- Seals the flat front cover of an outdoor transformer's case against rain and dust. The cover comes off for service, and the seal should stay on it.
- Sizes in mm, from the case's middle and the ground.
- Cover: 380 wide, from 51 to 683 up.
- Case frame behind it: an opening 336 wide, from 78 to 658 up, in a steel face 380 wide. The face ends at 684 up, and all its outer edges are rounded: the lower one up to 54, the upper one from 680, and the sides from 186 out.
- 14 screws, each in a steel stop ring 12 across and 2 thick, which sets the gap. They stand 180 each side at 101, 229, 369, 509 and 637 up, and 61 each side at 65 and 674 up.
- The rings must not drop out while the cover is off.
- Yearly need: 300.

The stop rings fix the gap at 2 mm, so the seal has to be thicker than that and soft. I use closed-cell EPDM foam, 3 mm thick, squeezed by a third. EPDM stands up to weather, and closed cells don't soak up water.

One die cuts the whole frame, so there are no joints at the corners to leak. An adhesive back keeps it on the cover.

Its inner edge follows the opening. The outer edge stays 1 mm inside the cover's sides and starts 55 up, just above the rounded edge of the case. That makes the frame 21 mm wide at the sides, 23 at the bottom and 25 at the top. At the sides and the top its outer 3 mm lie over the rounded edges, so 18 and 22 mm bear on flat steel.

The screw holes are 11.5 mm, half a millimetre less than the rings, so the foam grips them. At the sides, 6.2 mm of foam remains between each hole and the opening.

The part in build123d (millimetres):

```python
"""Cover gasket. Closed-cell foam, drawn at its free thickness. It lies flat: y is the height above the ground."""

from build123d import *

CASE_W = 380
CASE_TOP = 684
FRONT_FLANGE = 22
SILL_H = 28
RAIL_H = 26
CORNER_RELIEF = 5
HALF_W = CASE_W / 2
OPENING_X = HALF_W - FRONT_FLANGE
RUNNER_H = 50
GASKET_T = 3
GASKET_INSET = 1
GASKET_GRIP = 0.5
STOP_D = 12
COVER_Z1 = CASE_TOP - 1
SCREW_X, SCREW_MID_Z, SCREW_STEPS = 180, 369, (-268, -140, 0, 140, 268)
PAIR_X, SILL_SCREW_Z, LID_SCREW_Z = 61, 65, 674
SCREW_ZS = [SCREW_MID_Z + step for step in SCREW_STEPS]
SILL_SCREWS = [(side * PAIR_X, SILL_SCREW_Z) for side in (-1, 1)]
SIDE_SCREWS = [(side * SCREW_X, z) for side in (-1, 1) for z in SCREW_ZS]
COVER_SCREWS = SIDE_SCREWS + SILL_SCREWS
LID_SCREWS = [(side * PAIR_X, LID_SCREW_Z) for side in (-1, 1)]


def span(u0, u1, v0, v1):
    """A rectangle between its edges."""
    return Face(Wire.make_polygon([(u, v) for u, v in ((min(u0, u1), v0), (max(u0, u1), v0), (max(u0, u1), v1), (min(u0, u1), v1))]))


x = HALF_W - GASKET_INSET
with BuildPart() as gasket:
    with BuildSketch():
        add(span(-x, x, RUNNER_H + CORNER_RELIEF, COVER_Z1))
        add(span(-OPENING_X, OPENING_X, RUNNER_H + SILL_H, CASE_TOP - RAIL_H), mode=Mode.SUBTRACT)
        with Locations(*COVER_SCREWS, *LID_SCREWS):
            Circle((STOP_D - GASKET_GRIP) / 2, mode=Mode.SUBTRACT)
    extrude(amount=GASKET_T)

result = gasket.part
```
